Middle section of a sealed servo case. Datum: middle of its top face, z up, x toward the output; mm.
- Covers: 40 × 20 outside, seams at z 0 and −19.8; M2 screws at (±17.75, ±7.75) enter 4.65 from above, 4.2 below. Upper room 37.6 × 17.6, lower lip 37.54 × 17.54 and 1.2 high, corners cut 5.3; 0.6 seal cord.
- Output, x 10.4: bearing 6 × 10 × 2.5, underside z 2.1, 630 N. Stop peg at radius 6.25, 2.6 wide, down to z 0.3, stops 140° either side of −x, 706 N.
- x −0.2: pressed bush Ø4.02 × 1.8, flange seat z −1.6, 300 N; wheel Ø14.7, z −1.3 to −0.1.
- x −9.65: pressed pin Ø2.02 × 2.45, shim seat z 3.8, inside a turning Ø6.8 cup; the cup's wheel Ø15.6, z 0.3 to 1.7.
- Below z −3.5: motor Ø16 × 20, x −8.6, M1.6 at y ±5, Ø3.2 pinion up to z 0.1; sensor Ø10, x 10.4, M1.6 at y ±6.7, Ø3 shaft upward; both have Ø6 × 1 pilots.
- Lead: +x wall, z −16.9, grommet from below.
- IP54; 5,000 a year.

Every gear centre depends on this piece, so it is milled from 6061-T6 with the deck's whole upper side cut in one holding. The motor's seat opens only downward and takes a second. Aluminium also carries off the motor's heat. It is anodised with seats and threads masked.

The deck is 3.5 thick. A well of 15.1, 1.6 deep, takes the low wheel and leaves 1.9 over the motor, but 0.8 over its pilot, beside the pinion. The output post has a 6.7 shoulder that touches only the bearing's inner ring, and a 5.99 journal on which the ring slides. It is bored 3.2 for the sensor's shaft. A 6.2 boss holds the second pin and clears the turning cup by 0.3. Two flanks of a rib stop the peg.

A 1.4 ridge, 0.03 smaller all round than the upper cover's room, locates that cover. Below, a 16.05 bore cradles the motor, beside a chamber for sensor and wires. Solid corners hold the screw threads. The lead's window is open downward, so the grommet slides in.

The part in CadQuery (millimetres):

```python
"""Middle case. Origin: the middle of the gear deck."""

import math
import cadquery as cq

LENGTH = 40
CORNER_R = 1
WIDTH = 20  # standard servo bay
LOWER_SEAM, DECK = 7.7, 27.5  # the upper seam lies level with the gear deck
SEAM_CHAMFER = 0.1
SCREW_INSET = 2.25
SCREW_D = 2
SCREW_PITCH = 0.4
SCREW_TAPPED = 5.4
SCREW_DRILLED = 6.6
OUTPUT_X = 10.4
WALL, POST, ROOM_R = 1.2, 5.3, 3.3  # the corner posts make the room an octagon
SPIGOT_PLAY, SPIGOT_T, RIDGE_H, LIP_H = 0.03, 0.7, 1.4, 1.2
REBATE_W = 0.75
REBATE_H = 0.45
LEAD_IN, EDGE = 0.3, 0.15  # chamfers of seats, and of small bores and pin ends
MODULE, OUTPUT_MODULE = 0.3, 0.4  # the finest hob is module 0.3
MOTOR_PINION_TEETH, FIRST_WHEEL_TEETH = 8, 48
SECOND_PINION_TEETH, THIRD_WHEEL_TEETH = 12, 51
THIRD_PINION_TEETH, OUTPUT_WHEEL_TEETH = 13, 40
FIRST_WHEEL_FACE, FIRST_PINION_FACE = 1.2, 2.2
SECOND_PINION_FACE, THIRD_WHEEL_FACE = 2.8, 2.4
THIRD_PINION_FACE = 4.5
FIRST_STUB_L, SECOND_STUB_L = FIRST_WHEEL_FACE, 2.2
PUSH_PLAY = 0.01
PIN_SEAT, SECOND_PIN_L = 2, 10  # of the second pin
BUSH_D = 4
BUSH_L = 2.1
BUSH_FLANGE_T = 0.3
BUSH_SEAT = 2.1
SHIM_T = 0.2
GAP = 0.3
END_PLAY, FLOAT = 0.25, 0.15  # of the gears on their pins, whose sizes add up to 0.17 either way; of the output between its bearings
REAMER_STOCK, REAMER_ROOM = 0.2, 0.5  # a reamed blind hole ends in its drilled pilot
PIN_BOSS_D = 6.2
CENTRE_X = OUTPUT_X - OUTPUT_MODULE * (OUTPUT_WHEEL_TEETH + THIRD_PINION_TEETH) / 2
SECOND_X = CENTRE_X - MODULE * (THIRD_WHEEL_TEETH + SECOND_PINION_TEETH) / 2
MOTOR_X = CENTRE_X - MODULE * (FIRST_WHEEL_TEETH + MOTOR_PINION_TEETH) / 2
BEARING_BORE, BEARING_W = 6, 2.5  # MR106 without shields
JOURNAL_D = BEARING_BORE - PUSH_PLAY
SHOULDER_D = 6.7
STOP_ANGLE = 140
PEG_L = 2.6
DECK_R = 1.7
DECK_T, WELL_DEPTH, WELL_D = 3.5, 1.6, 15.1  # the first wheel lies in a well
CASE_H = DECK - LOWER_SEAM
FIRST_Z = BUSH_FLANGE_T - WELL_DEPTH
THIRD_Z = OUTPUT_Z = FIRST_Z + FIRST_STUB_L + FIRST_PINION_FACE
THIRD_WHEEL_Z = THIRD_Z + THIRD_PINION_FACE
STACK_TOP = THIRD_WHEEL_Z + THIRD_WHEEL_FACE
CUP_TOP = STACK_TOP - SECOND_PINION_FACE
PIN_BOSS_TOP = CUP_TOP - SECOND_STUB_L - SHIM_T
CEILING = STACK_TOP + END_PLAY + BUSH_FLANGE_T
PIN_TOP = CEILING - BUSH_FLANGE_T + BUSH_L
SECOND_FOOT = PIN_BOSS_TOP + SECOND_PIN_L - PIN_TOP
POST_TOP = OUTPUT_Z + BEARING_W - FLOAT
MOTOR_D = 16
CRADLE_PLAY = 0.05
PILOT_D, PILOT_H, PILOT_PLAY = 6, 1, 0.1  # of motor and sensor alike
PINION_ROOM_D, PINION_ROOM_TOP = 4, 0.4
SMALL_SCREW_D = 1.6
SMALL_SINK = (3.4, 1.7)
MOTOR_SCREW_PITCH = 10
SENSOR_SCREW_PITCH = 13.4
MOTOR_HOLE = 2  # coarse, so that the motor may stay turned as its board lies in the bottom cover
SENSOR_HOLE = 3.2
VOID_W, VOID_REACH = 7, 7  # the cradle is open toward the end wall
LEAD_Z, WINDOW_W, WINDOW_R = 10.6, 5.6, 1.5  # the window is open toward the bottom cover
CASE_SCREWS = [(sx * (LENGTH / 2 - SCREW_INSET), sy * (WIDTH / 2 - SCREW_INSET)) for sx, sy in ((-1, -1), (1, -1), (1, 1), (-1, 1))]
MOTOR_SCREWS = [(MOTOR_X, side * MOTOR_SCREW_PITCH / 2) for side in (-1, 1)]
SENSOR_SCREWS = [(OUTPUT_X, side * SENSOR_SCREW_PITCH / 2) for side in (-1, 1)]


def room_outline(grow=0):
    """The octagon between walls and corner posts, grown all round."""
    x, y = LENGTH / 2 - WALL + grow, WIDTH / 2 - WALL + grow
    c = POST + grow * (2 - math.sqrt(2))
    points = [(x, y - c), (x - c, y), (c - x, y), (-x, y - c), (-x, c - y), (c - x, -y), (x - c, -y), (x, c - y)]
    return cq.Sketch().polygon(points + points[:1]).vertices().fillet(ROOM_R + grow).reset()


def deck_outline():
    """The deck inside the ridge, round the bearing post and the rib that stops the peg."""
    half = math.radians(180 - STOP_ANGLE)
    apex = OUTPUT_X + PEG_L / 2 / math.sin(half)
    end_x, end_y = apex + WIDTH * math.cos(half), WIDTH * math.sin(half)
    flank_ends = cq.selectors.BoxSelector((OUTPUT_X, -WIDTH / 4, -1), (LENGTH / 2, WIDTH / 4, 1))
    return (
        room_outline(-SPIGOT_T)
        .polygon([(apex, 0), (end_x, -end_y), (end_x, end_y), (apex, 0)], mode="s")
        .push([(OUTPUT_X, 0)])
        .circle(SHOULDER_D / 2, mode="s")
        .reset()
        .vertices(flank_ends)
        .fillet(DECK_R)
        .reset()
    )


def chamber_outline():
    """The room for sensor and wires, beside the motor's cradle."""
    return (
        room_outline()
        .push([(MOTOR_X - LENGTH / 2, 0)])
        .rect(LENGTH, 2 * WIDTH, mode="s")
        .reset()
        .push([(MOTOR_X, 0)])
        .circle(MOTOR_D / 2 + WALL, mode="s")
        .reset()
        .vertices("<X")
        .fillet(ROOM_R)
        .reset()
    )


ridge = (
    cq.Workplane("XY")
    .placeSketch(room_outline(-SPIGOT_PLAY))
    .extrude(RIDGE_H)
    .faces(">Z")
    .edges()
    .chamfer(LEAD_IN)
    .cut(cq.Workplane("XY").placeSketch(deck_outline()).extrude(RIDGE_H))
)

# post of the lower bearing
shoulder = cq.Workplane("XY", origin=(OUTPUT_X, 0, 0)).circle(SHOULDER_D / 2).extrude(OUTPUT_Z)
journal = (
    cq.Workplane("XY", origin=(OUTPUT_X, 0, 0))
    .circle(JOURNAL_D / 2)
    .extrude(POST_TOP)
    .faces(">Z")
    .edges()
    .chamfer(LEAD_IN)
)
pin_boss = cq.Workplane("XY", origin=(SECOND_X, 0, 0)).circle(PIN_BOSS_D / 2).extrude(PIN_BOSS_TOP)

case = (
    cq.Workplane("XY", origin=(0, 0, -CASE_H))
    .box(LENGTH, WIDTH, CASE_H, centered=(True, True, False))
    .edges("|Z")
    .fillet(CORNER_R)
    .faces("|Z")
    .edges()
    .chamfer(SEAM_CHAMFER)
    .union(ridge)
    .union(shoulder)
    .union(journal)
    .union(pin_boss)
)

# the well runs up through the pin's boss and the post's shoulder, so that the first wheel drops in
well_floor = cq.Workplane("XY", origin=(CENTRE_X, 0, -WELL_DEPTH))
case = case.cut(well_floor.circle(WELL_D / 2).extrude(CEILING))
case = case.copyWorkplane(well_floor).cskHole(BUSH_D, BUSH_D + 2 * EDGE, 90, BUSH_SEAT)
case = case.copyWorkplane(well_floor).hole(BUSH_D - REAMER_STOCK, BUSH_SEAT + REAMER_ROOM)

# the pin stops on the end of the reamed length
boss_top = cq.Workplane("XY", origin=(SECOND_X, 0, PIN_BOSS_TOP))
case = case.copyWorkplane(boss_top).cskHole(PIN_SEAT, PIN_SEAT + 2 * EDGE, 90, SECOND_FOOT)
case = case.copyWorkplane(boss_top).hole(PIN_SEAT - 2 * REAMER_STOCK, PIN_BOSS_TOP)

post_top = cq.Workplane("XY", origin=(OUTPUT_X, 0, POST_TOP))
case = case.copyWorkplane(post_top).hole(SENSOR_HOLE, POST_TOP + DECK_T)

deck = cq.Workplane("XY")
case = case.copyWorkplane(deck).pushPoints(MOTOR_SCREWS).hole(*SMALL_SINK)
case = case.copyWorkplane(deck).pushPoints(MOTOR_SCREWS).hole(MOTOR_HOLE, DECK_T)
case = case.copyWorkplane(deck).pushPoints(SENSOR_SCREWS).hole(SMALL_SCREW_D, DECK_T)

underside = cq.Workplane("XY", origin=(0, 0, -CASE_H))
void = (
    underside.moveTo(WALL - LENGTH / 2 + VOID_REACH / 2, 0)
    .rect(VOID_REACH, VOID_W)
    .extrude(CASE_H - DECK_T)
    .edges("|Z")
    .fillet(ROOM_R)
)
case = (
    case.cut(underside.placeSketch(room_outline(REBATE_W)).extrude(REBATE_H))
    .cut(underside.placeSketch(room_outline()).extrude(LIP_H + GAP))
    .cut(underside.placeSketch(chamber_outline()).extrude(CASE_H - DECK_T))
    .cut(void)
)

cradle = MOTOR_D + CRADLE_PLAY
cradle_mouth = cq.Workplane(cq.Plane((MOTOR_X, 0, LIP_H + GAP - CASE_H), (1, 0, 0), (0, 0, -1)))
case = case.copyWorkplane(cradle_mouth).cskHole(cradle, cradle + 2 * LEAD_IN, 90, CASE_H - DECK_T - LIP_H - GAP)

deck_underside = cq.Workplane("XY", origin=(0, 0, -DECK_T))
case = case.cut(
    deck_underside.pushPoints([(MOTOR_X, 0), (OUTPUT_X, 0)])
    .circle((PILOT_D + PILOT_PLAY) / 2)
    .extrude(PILOT_H + PILOT_PLAY)
)
# the pinion's room breaks into the well
case = case.cut(
    deck_underside.pushPoints([(MOTOR_X, 0)])
    .circle(PINION_ROOM_D / 2)
    .extrude(DECK_T + PINION_ROOM_TOP)
)

for d, depth in ((SCREW_D, SCREW_TAPPED), (SCREW_D - SCREW_PITCH, SCREW_DRILLED)):
    case = case.cut(deck.pushPoints(CASE_SCREWS).circle(d / 2).extrude(-depth))
    case = case.cut(underside.pushPoints(CASE_SCREWS).circle(d / 2).extrude(depth))

# the lead's window
window = (
    cq.Workplane("XY", origin=(LENGTH / 2 - 2 * WALL, 0, -CASE_H))
    .box(2 * WALL, WINDOW_W, LEAD_Z + WINDOW_R - LOWER_SEAM, centered=(False, True, False))
    .edges("|X and >Z")
    .fillet(WINDOW_R)
)
case = case.cut(window)

result = case
```
